A goldsmith saws and files against this support, which stands out of the bench top's front edge and must hold work at least 80 mm from it under 200 N downward at the tip. It mates with a mortise in that edge: 15.65 mm high at the mouth, with 45 mm of flat width, 51 mm deep, floor and roof closing by 2 degrees each, its centre 17.5 mm below the work surface and 22.5 mm above the top's underside; a metal rim leaves a gap 72 mm wide around it, and a tray slides past 3 mm below the top. The user pulls it out by hand, also to turn it over, it must stay tight through dry and damp seasons, and 300 are needed a year.

The pin gets filed and sawn into, so it is a plain block of beech, sawn and routed, grain along its length and left bare. A coating would only end up among the filings.

Its tongue matches the mortise's taper, 16 mm thick at the shoulder and 44 mm wide, so it wedges. I let it seat with the shoulder still 5 mm off the edge. That reserve takes up 2 x 5 x tan 2° = 0.35 mm of shrinkage. Of the 50 mm tongue, 45 mm are engaged. At the mouth the stress is 200 x 100 / (44 x 15.65² / 6) = 11 MPa.

The body is 70 mm wide, 95 mm long and 45 mm high. One face slopes down for filing to a tip 5 mm thick, which avoids a feather edge; the other is flat for sawing. With the tongue at mid-height, the pin fits either way up and clears the tray by the same 3 mm.

CAD program (CadQuery, mm):

```python
"""Bench pin."""

from math import radians, tan
import cadquery as cq

PIN_W, PIN_L, PIN_H, PIN_LAND = 70, 95, 45, 5
TONGUE_W, TONGUE_T, TONGUE_L, TAPER = 44, 16, 50, 2  # each cheek tapers, so the pin wedges itself tight


def taper(length):
    """Place and thickness of the pin's tongue, at the shoulder and this far behind it."""
    return [(y, TONGUE_T - 2 * y * tan(radians(TAPER))) for y in (0, length)]


pin = (
    cq.Workplane("YZ", origin=(0, 0, -PIN_H / 2))
    .polyline([(0, 0), (0, PIN_H), (-PIN_LAND, PIN_H), (-PIN_L, PIN_LAND), (-PIN_L, 0)])
    .close()
    .extrude(PIN_W / 2, both=True)
)

# the tongue is centred, so the pin also fits flat side up
(shoulder, thick), (end, thin) = taper(TONGUE_L)
tongue = (
    cq.Workplane("XZ", origin=(0, shoulder, 0))
    .rect(TONGUE_W, thick)
    .workplane(offset=shoulder - end)
    .rect(TONGUE_W, thin)
    .loft(ruled=True)
)

result = pin.union(tongue)
```
